- Inside a spring balancer, this piece keeps the rear end of a sliding hollow rod central.
- Datum: inner face of the balancer's end lid, on the rod's axis.
- The lid offers an M16 thread, 24 deep, on that axis.
- The rod carries a bronze bush, 22 bore and 30 long. Its rear edge travels from 3 to 206 mm from the datum, and about 6 mm further in an overrun.
- The rod's bore beyond the bush is 24. With the rod fully in, its blind end stands 260 mm from the datum.
- Side load: springs pulling 38.5 kN may sit 1 mm off the axis. Over 340 mm between the rod's two bushes that makes about 110 N, worst with the rod fully out.
- Dry inside, filtered air; a sliding stroke in every robot cycle.
- 1,500 a year.

The bush must never leave the bar, and the bar must never touch the bottom of the rod. The far end of the bush reaches 236 mm, or 242 in an overrun, and the blind end comes to 260. A length of 252 mm satisfies both.

The bar is turned from C45 on a centre and blackened. Its running diameter is 21.94, for 0.06 mm of play in the bush.

An M16 stub, 16 mm long, screws into the lid until the bar's shoulder seats on the lid's face. A 13 mm relief, 4 mm long, lets the thread run out so that the shoulder lies flat.

Two milled flats, 19 mm across and 8 mm long, give a spanner its hold at the free end. They begin at 244 mm, 2 mm beyond the bush's reach in an overrun. A bar that is round all along can be tightened only by gripping its running surface, and if it works loose by four turns, or 8 mm, it meets the bottom of the rod. So the stub is also degreased after blackening and set with threadlocker.

That relief is the weakest section. With 110 N at 221 mm, bending is 24 N m, or about 113 MPa even if the shoulder gave no help. C45 carries that.

The model, in CadQuery:

```python
"""Guide bar."""

import cadquery as cq

HEADROOM = 14  # how far a cut reaches above its face
EDGE = 0.5  # chamfer on turned corners
SLIP = 0.06  # play of a spigot or running fit, off the shaft

GUIDE_BUSH = (22, 28, 30)

BAR_L, FLATS = 252, (19, 8)  # two spanner flats at the free end, beyond the bush's reach: across, long

# The M16 stub is degreased and set with threadlocker
stub = cq.Workplane("XY", origin=(0, 0, -20)).circle(16 / 2).extrude(16).faces("<Z or >Z").edges().chamfer(EDGE)
neck = cq.Workplane("XY", origin=(0, 0, -4)).circle(13 / 2).extrude(4)
bar = cq.Workplane("XY").circle((GUIDE_BUSH[0] - SLIP) / 2).extrude(BAR_L).faces("<Z or >Z").edges().chamfer(EDGE)

# spanner flat
x = (FLATS[0] + HEADROOM) / 2
flats = (
    cq.Workplane("XY", origin=(0, 0, BAR_L - FLATS[1]))
    .pushPoints([(-x, 0), (x, 0)])
    .rect(HEADROOM, 24)
    .extrude(FLATS[1] + 1)
)

result = bar.union(neck).union(stub).cut(flats)
```
